On each side of a robotic pool cleaner this part passes torque between a rubber-like track and the rear axle, up to 6.6 N m at 64 rpm, under water with sand. Measured from the outer end of the axle's hexagon: the hexagon is 15.1 mm long, 20 mm across flats at its shoulder and 0.5° a side narrower toward the end, which takes a 4.2 mm screw and has six holes on a 13 mm circle to be kept open. The track lies on a radius of 33.7 mm, with 21 teeth to the turn, 4.2 mm wide and 3 mm deep, from 1 to 23.6 mm inboard; guide teeth 8 mm deep reach from 1 mm inboard to 4 mm outboard. A ring with a 42.5 mm spigot, 2.8 mm long, is added 4.5 mm outboard to guard them, and a chassis boss 38 mm across, with its bush, comes to 15.7 mm inboard. 60,000 a year.

The track needs a toothed rim, then a deep groove, then a flange. In one piece that groove would need slides all round, so the wheel stops at the groove's outer edge and the separate ring closes it. That leaves a plain two-plate moulding, in polypropylene, which is tough and can be welded to the ring.

The rim has 21 gaps, 6.8 mm wide and 3.3 mm deep, which leave the teeth room for grit. At 6.6 N m the track pulls with 187 N, about 19 N a tooth if the ten or so in mesh share it. The rim is hollow from inboard, 56 mm across, and so reaches over the chassis boss.

A 2.6 mm web joins it to a hub 27.6 mm across, whose hexagon has 0.15 mm of play and the axle's taper. The hub's end wall, also 2.6 mm, takes the screw's head and repeats the six holes. Outboard, a collar 47 mm across forms the groove's floor and receives the ring's spigot.

The part in CadQuery (millimetres):

```python
"""Rear wheel. z is the distance outboard from the robot's middle plane; the outer end of the axle's hexagon is at z = 196."""

import math
import cadquery as cq

DRAFT = 1.0
CLEAR = 4.6
PITCH = 10.55  # of the inner teeth as fitted, on the middle of the band, which keeps its length in a bend
REAR_TEETH = 21
BAND = 3.2
REAR_PITCH_R = REAR_TEETH * PITCH / math.tau
REAR_R = REAR_PITCH_R - BAND / 2
GUIDE, TOOTH = 8, 3  # depth of the track's guide teeth and of its driving teeth
WHEEL_IN = 173
WHEEL_OUT = 194.5
FLANGE_AT = 200.5
WEB = 2.6
REAR_HUB = 181
HEX_AF = 20
HEX_END = 196


def tan(degrees):
    return math.tan(math.radians(degrees))


def polar(radius, degrees):
    return radius * math.cos(math.radians(degrees)), radius * math.sin(math.radians(degrees))


def outline(corners, z, inset=0.0):
    """The points of a counterclockwise polygon at height z, with its sides moved inward by inset."""
    points = [cq.Vector(x, y, z) for x, y in corners]
    moved = []
    for before, p, after in zip(points[-1:] + points[:-1], points, points[1:] + points[:1]):
        a, b = (p - before).normalized(), (after - p).normalized()
        left = cq.Vector(-a.y - b.y, a.x + b.x, 0)
        moved.append(p + left * (inset / (1 + a.dot(b))))
    return moved


def prism(corners, start, end, draft=DRAFT):
    """An outline extruded from depth start to end; it narrows by draft on the way."""
    first = outline(corners, start)
    last = outline(corners, end, abs(end - start) * tan(draft))
    sides = [
        [a, b, c, d]
        for a, b, c, d in zip(first, first[1:] + first[:1], last[1:] + last[:1], last)
    ]
    faces = [cq.Face.makeFromWires(cq.Wire.makePolygon(points, close=True)) for points in [first, *sides, last]]
    return cq.Workplane(obj=cq.Solid.makeSolid(cq.Shell.makeShell(faces)))


def turned(profile):
    """A profile of points (radius, z) revolved about the wheel's axis."""
    return cq.Workplane("XZ").polyline(profile).close().revolve(360, (0, 0, 0), (0, 1, 0))


def sprocket(teeth, radius):
    """The rim of a wheel, with a gap for each tooth of the track."""
    gap = [(-3.4, 0.1), (-2.5, TOOTH + 0.3), (2.5, TOOTH + 0.3), (3.4, 0.1)]
    return [polar(radius - down, 360 * k / teeth + math.degrees(along / radius)) for k in range(teeth) for along, down in gap]


def wheel_collar(radius):
    """Outer radius of the collar that carries a wheel's flange, inside the guide teeth."""
    return radius - GUIDE - 2


GATE_PAD = (0, HEX_AF / 2 + 1.5)  # takes the rear wheel's sprue, clear of flange and track

collar, web = wheel_collar(REAR_R), WHEEL_OUT - WEB
bore = REAR_R - TOOTH - 2.7
hub = HEX_AF / 2 + 3.8
hub_end = HEX_END + WEB
collar_draft = (FLANGE_AT - WHEEL_OUT) * tan(DRAFT)

recess = turned([
    (0, WHEEL_IN),
    (bore + (web - WHEEL_IN) * tan(DRAFT), WHEEL_IN),
    (bore, web),
    (0, web),
])
collar_ring = turned([
    (collar, WHEEL_OUT),
    (collar - collar_draft, FLANGE_AT),
    (collar - 2.4, FLANGE_AT),
    (collar - 2.4 - collar_draft, WHEEL_OUT),
])
hub_boss = turned([
    (0, REAR_HUB),
    (hub - (web - REAR_HUB) * tan(DRAFT), REAR_HUB),
    (hub, web),
    (hub - (hub_end - web) * tan(DRAFT), hub_end),
    (0, hub_end),
])
gate_pad = cq.Workplane(origin=(*GATE_PAD, hub_end)).circle(1.8).extrude(FLANGE_AT - hub_end, taper=5)
hexagon = (
    cq.Workplane(origin=(0, 0, REAR_HUB))
    .polygon(6, 2 * (HEX_AF + 0.15) / math.sqrt(3))
    .extrude(HEX_END - REAR_HUB, taper=0.5)
)
screw_hole = cq.Workplane(origin=(0, 0, HEX_END)).circle(CLEAR / 2).extrude(FLANGE_AT - HEX_END)
hex_holes = (
    cq.Workplane(origin=(0, 0, HEX_END))
    .polarArray(6.5, 0, 360, 6)
    .circle(1.8)
    .extrude(FLANGE_AT - HEX_END)
)

result = (
    prism(sprocket(REAR_TEETH, REAR_R), WHEEL_OUT, WHEEL_IN, 0.6)
    .cut(recess)
    .union(collar_ring)
    .union(hub_boss)
    .union(gate_pad)
    .cut(hexagon)
    .cut(screw_hole)
    .cut(hex_holes)
)
```
